Inside a ball robot, a small motor turns this wheel, which rolls on the ball's inner wall through a soft tyre.
- Pinion: brass, 10 teeth of module 0.4, profile shift +0.42, 4.5 mm wide, beginning 0.15 mm from the axle's support face; 12.2 mm between the axes.
- Torque: 1.8 N mm at the pinion at most. Speed: 1,050 rpm at the wheel.
- Axle: a fixed steel pin with a journal 2.6 mm across and 11 mm long, between a flat support face of polycarbonate and a head of 4 x 0.8 mm.
- Tyre: 4.4 mm wide, bore 15.1 mm with two flats 13.9 mm apart. It begins 6.35 mm from the support face and is stretched on from the head's side. It must not slip round.
- The ball's wall pushes the wheel against the support face with 2.1 N. Inside, it is a sphere of radius 34.2 mm, whose centre lies 10 mm above the axle's axis and 17.85 mm behind the support face. Only the tyre may touch it.
- Grease is allowed (PAO with PTFE, which spares the polycarbonate), but not on the tread.
- 100,000 a year.

Centres of 12.2 mm give 2 x 12.2/0.4 - 10 = 51 teeth. The pinion's shift of +0.42 is matched by -0.42 here, which keeps the centres standard. At the peak a tooth carries 1.8/2 = 0.9 N over a face of 3.5 mm: 0.9/(3.5 x 0.4 x 0.35) = 1.8 MPa, so plastic will do.

Acetal runs well on steel and brass, and injection moulding makes gear, tyre seat and hub in one piece, so nothing between them can slip. The seat is 15.6 mm across with flats 14.4 mm apart: it stretches the tyre by 0.5 mm, and the flats drive it. A flange backs the tyre on the gear's side.

The 2.8 mm bore is 10.6 mm long, which steadies the wheel and leaves 0.4 mm of float. A thrust face only 4 mm across keeps the friction arm short. A ring cored out from the gear's side leaves a rim of about 2 mm under the teeth, for a round gear.

The part in FreeCAD (millimetres):

```python
"""Drive wheel. Gear, tyre seat and hub in one piece.

z = 0 is the gear's inner face, and +z points to the pin's head. The thrust face is at z = -0.6;
the support face lies at z = -0.65, with grease between them.
"""

import math
import FreeCAD as App
import Part
from FreeCAD import Vector

JOURNAL_D = 2.6
LONG_JOURNAL = 11
PIN_HEAD_D = 4
BORE_PLAY = 0.2
END_FLOAT = 0.4
MODULE = 0.4
GEAR_TEETH = 51
SHIFT = 0.42
GEAR_TIP_D = MODULE * (GEAR_TEETH + 2 - 2 * SHIFT)
GEAR_BACKLASH = 0.08
GEAR_W = 3.5
THRUST_H = 0.6
THRUST_R = 2
DRIVE_HUB_R = 2.5
TYRE_Z = 5.7
TYRE_W = 4.4
TYRE_SEAT_R = 7.8
TYRE_FLATS = 14.4
DRIVE_W = 11
TYRE_R = 10.8
HUB_BORE_L = LONG_JOURNAL - END_FLOAT
DRIVE_SEAT = HUB_BORE_L - THRUST_H


def sin(degrees):
    return math.sin(math.radians(degrees))


def cos(degrees):
    return math.cos(math.radians(degrees))


def tan(degrees):
    return math.tan(math.radians(degrees))


def polygon(points):
    """A face in the XZ plane through points (x, z) or (x, z, corner radius)."""
    corners = [Vector(p[0], 0, p[1]) for p in points]
    count = len(points)
    bends = []
    for i, p in enumerate(points):
        corner = corners[i]
        if len(p) > 2 and p[2]:
            back = (corners[i - 1] - corner).normalize()
            ahead = (corners[(i + 1) % count] - corner).normalize()
            half = back.getAngle(ahead) / 2
            reach = p[2] / math.tan(half)
            middle = corner + (back + ahead).normalize() * (p[2] / math.sin(half) - p[2])
            bends.append([corner + back * reach, middle, corner + ahead * reach])
        else:
            bends.append([corner])
    edges = []
    for i, bend in enumerate(bends):
        if len(bend) == 3:
            edges.append(Part.Arc(*bend).toShape())
        edges.append(Part.LineSegment(bend[-1], bends[(i + 1) % count][0]).toShape())
    return Part.Face(Part.Wire(edges))


def turned(points):
    """The solid of a profile (radius, height[, corner radius]) turned about z."""
    return polygon(points).revolve(Vector(0, 0, 0), Vector(0, 0, 1), 360)


def running_bore(foot, seat, top):
    """Profile points, from top to foot, of a bore that runs on a pin's journal, with a recess for the pin's head."""
    r, recess = (JOURNAL_D + BORE_PLAY) / 2, PIN_HEAD_D / 2 + 0.2
    return [(recess + 0.05, top), (recess, seat), (r + 0.2, seat), (r, seat - 0.2), (r, foot)]


def gear_outline(teeth, shift, tip_d, backlash):
    """Involute teeth of 20 degrees; one points along +x."""
    pitch = MODULE * teeth / 2
    base, tip, root = pitch * cos(20), tip_d / 2, pitch - MODULE * (1.25 - shift)

    def flank(r):
        pressure = math.acos(min(base / r, 1))
        half = (MODULE * (math.pi / 2 + 2 * shift * tan(20)) - backlash) / (2 * pitch)
        return math.degrees(half + tan(20) - math.radians(20) - math.tan(pressure) + pressure)

    def polar(r, angle):
        return Vector(r * cos(angle), r * sin(angle), 0)

    start, step = max(base, root), 360 / teeth
    radii = [start + (tip - start) * k for k in (0, 0.25, 0.6, 1)]
    tooth = []
    for side in (-1, 1):
        curve = Part.BSplineCurve()
        curve.interpolate([polar(r, side * flank(r)) for r in radii])
        tooth.append(curve.toShape())
        if root < base:
            tooth.append(Part.LineSegment(polar(root, side * flank(base)), polar(base, side * flank(base))).toShape())
    tooth.append(Part.Arc(*[polar(tip, side * flank(tip)) for side in (-1, 0, 1)]).toShape())
    tooth.append(Part.Arc(polar(root, flank(start)), polar(root, step / 2), polar(root, step - flank(start))).toShape())
    edges = [edge.rotated(Vector(0, 0, 0), Vector(0, 0, 1), k * step) for k in range(teeth) for edge in tooth]
    return Part.Face(Part.Wire(Part.sortEdges(edges)[0]))


def drive_wheel_core():
    """The ring that cores the drive wheel out from its inner face."""
    return turned([(DRIVE_HUB_R, 0), (7.6, 0), (7.5, GEAR_W), (5.9, TYRE_Z - 1), (5.7, DRIVE_W - 2.4, 0.5), (DRIVE_HUB_R + 0.2, DRIVE_W - 2, 0.5)])


shoulder = TYRE_SEAT_R + 1.2
seat = turned([(0, TYRE_Z), (TYRE_SEAT_R, TYRE_Z), (TYRE_SEAT_R, TYRE_Z + TYRE_W - 0.3), (TYRE_SEAT_R - 0.4, TYRE_Z + TYRE_W + 0.1), (4, DRIVE_W), (0, DRIVE_W)])
seat = seat.common(Part.makeBox(2 * TYRE_R, TYRE_FLATS, 3 * DRIVE_W, Vector(-TYRE_R, -TYRE_FLATS / 2, -1.5 * DRIVE_W)))  # two flats drive the tyre

wheel = gear_outline(GEAR_TEETH, -SHIFT, GEAR_TIP_D, GEAR_BACKLASH).extrude(Vector(0, 0, GEAR_W))
wheel = wheel.fuse(turned([(0, -THRUST_H), (THRUST_R, -THRUST_H), (DRIVE_HUB_R, 0), (DRIVE_HUB_R, GEAR_W), (shoulder, GEAR_W), (shoulder - 0.1, TYRE_Z), (0, TYRE_Z)]))
wheel = wheel.fuse(seat).removeSplitter()
wheel = wheel.cut(drive_wheel_core())
wheel = wheel.cut(turned([(0, DRIVE_W), *running_bore(-THRUST_H, DRIVE_SEAT, DRIVE_W), (0, -THRUST_H)]))

result = wheel.removeSplitter()
Part.show(result)
```
